A sausage stuffer has one crank for two parallel shafts, and the user moves it from one to the other several times a batch, with greasy hands and no tools. This piece joins the crank's 12 mm round stainless rod, permanently and in line, to whichever shaft is in use. Each shaft ends in a 12 mm square, 18 mm long. The shafts are 46.5 mm apart and the idle one is 15 mm in diameter, so whatever turns must stay within 39 mm of the axis. The hand pushes with up to 100 N at a radius of 170 mm, 140 mm outboard of the start of the square. That makes 17 Nm of torque, plus bending. The crank must not slip off while turning. It is washed with the machine; 3,000 a year.

The rod is stainless and joined for good, so I make the hub of 304 too and weld them. It is turned from bar, 25 mm in diameter and 36 mm long. The rod enters 12 mm into a round bore, and a 3 mm fillet weld runs round it on the end face. The 3 mm chamfer on that end's outer rim leaves the face nearly 3.5 mm wide, enough for the weld.

The other end is broached 12.1 mm square over the full 18 mm of the shaft's square. The square stops half way through the piece, so a groove of 17.5 mm diameter behind it, just wider than the square's 17.1 mm diagonal, gives the broach's chips somewhere to go. Even at that groove the bending stress is only about 10 MPa. A 1.5 mm lead-in at the mouth helps the user find the shaft.

A cross hole tapped M5, 10 mm from the mouth, takes a wing screw that bears on a flat of the square. Fingers can work it, and it turns well inside the 39 mm.

The model, in CadQuery:

```python
"""Crank hub."""

import cadquery as cq

SQUARE = 12
SQUARE_Y = 98
ARM_D = 12
HUB_D = 25
HUB_L = 36
HUB_SOCKET = 18
HUB_MOUTH, HUB_RELIEF_D, HUB_RELIEF = 1.5, 17.5, 3  # lead-in, and room for the broach's chips
WING_Y = 108

hub = (
    cq.Workplane("XY")
    .circle(HUB_D / 2)
    .extrude(HUB_L)
    .faces(">Z")
    .edges()
    .chamfer(3)
    .faces("<Z")
    .edges()
    .chamfer(0.8)
    .faces(">Z")
    .workplane()
    .hole(ARM_D + 0.1)
    .faces("<Z")
    .edges(cq.selectors.RadiusNthSelector(0))
    .chamfer(HUB_MOUTH)
)

socket = cq.Workplane("XY").rect(SQUARE + 0.1, SQUARE + 0.1).extrude(HUB_SOCKET)
relief = cq.Workplane("XY", origin=(0, 0, HUB_SOCKET)).circle(HUB_RELIEF_D / 2).extrude(HUB_RELIEF)
screw = cq.Workplane("YZ", origin=(0, 0, WING_Y - SQUARE_Y)).circle(2.5).extrude(HUB_D / 2)  # M5

result = hub.cut(socket).cut(relief).cut(screw)
```
